Each side of an AGV has a wheel opening whose cut edges need a neat surround. Datum: the drive wheel's axis at rest; "out" is measured from the robot's middle plane, in mm.

- Wheel: radius 90, outer face at 353 out. Its suspension can shift its axis by up to 10.2 upward and forward.
- Skirt and body cover: openings of radius 120.5 about the axis. The skirt's outer face is 350 out. The cover's leans in from there, to 341 at the top of its opening, where the edge is 121.1 above the axis. The skirt's lower edge is 62 below the axis.
- Behind lies a 3 thick steel web, its face at 347 out, with 3.2 holes at radius 110.5, at −10, 40, 90, 140 and 190 degrees from the horizontal.
- No fasteners may show outside.
- Knocks from hands and rack legs are possible.
- 600 a year.

The wheel's movement sets the inner radius. 90 + 10.2 is just over 100, so it is 101, which leaves 0.8 at the suspension's stop. The outer radius of 120 leaves a 0.5 gap to the skirt, and up to 1.1 to the cover at the top. The arch is cut off level with the skirt's lower edge, 62 below the axis.

It is 8 mm thick, so it stands about 5 proud of the skirt and hides the cut edges. At the top, where the cover leans away, it stands 14 proud, and the trim alone would leave a slot up to 3 wide open between web and cover, in sight from above. So the web's designer is asked for a black foam strip, 5 wide and 6 thick, on the web's inner face, along its outer edge from 55 to 125 degrees. It reaches from 344 to 338 out, 3 further in than the cover's face at the top, and so closes the slot to a look from above. The trim's outer rim is rounded to 5 mm, as hands and racks may brush it.

To keep the face clean, five tapping screws come from inside, through the web. Their 2.2 mm pilots are 7 deep and leave 1 mm of skin.

ABS sheet on a router needs no mould. The pilots are drilled from the back first; then the sheet is turned over, rounded and cut out.

The part in CadQuery (millimetres):

```python
"""Arch trim. z is the wheel's axis and looks outward, y is up; z = 0 is the trim's back, 347 out."""

import math
import cadquery as cq

CLEARANCE = 28
ARCH_IN = 101
ARCH_OUT = 120
ARCH_T = 8
ARCH_R = 5
ARCH_SCREWS = (-10, 40, 90, 140, 190)
TRIM_PILOT = 2.2
WHEEL_D = 180
AXLE_Z = WHEEL_D / 2


def cos(degrees):
    return math.cos(math.radians(degrees))


def sin(degrees):
    return math.sin(math.radians(degrees))


def polar(r, a):
    return r * cos(a), r * sin(a)


def arch_screws():
    return [polar((ARCH_IN + ARCH_OUT) / 2, a) for a in ARCH_SCREWS]


below = (
    cq.Workplane("XY")
    .box(2 * ARCH_OUT, ARCH_OUT, ARCH_T, centered=(True, False, False))
    .translate((0, CLEARANCE - AXLE_Z - ARCH_OUT, 0))
)
pilots = cq.Workplane("XY").pushPoints(arch_screws()).circle(TRIM_PILOT / 2).extrude(ARCH_T - 1)

trim = (
    cq.Workplane("XY")
    .circle(ARCH_OUT)
    .extrude(ARCH_T)
    .faces(">Z")
    .edges()
    .fillet(ARCH_R)
    .faces(">Z")
    .workplane(origin=(0, 0, ARCH_T))
    .hole(2 * ARCH_IN)
    .cut(below)
    .cut(pilots)  # pilots for tapping screws
)

result = trim
```
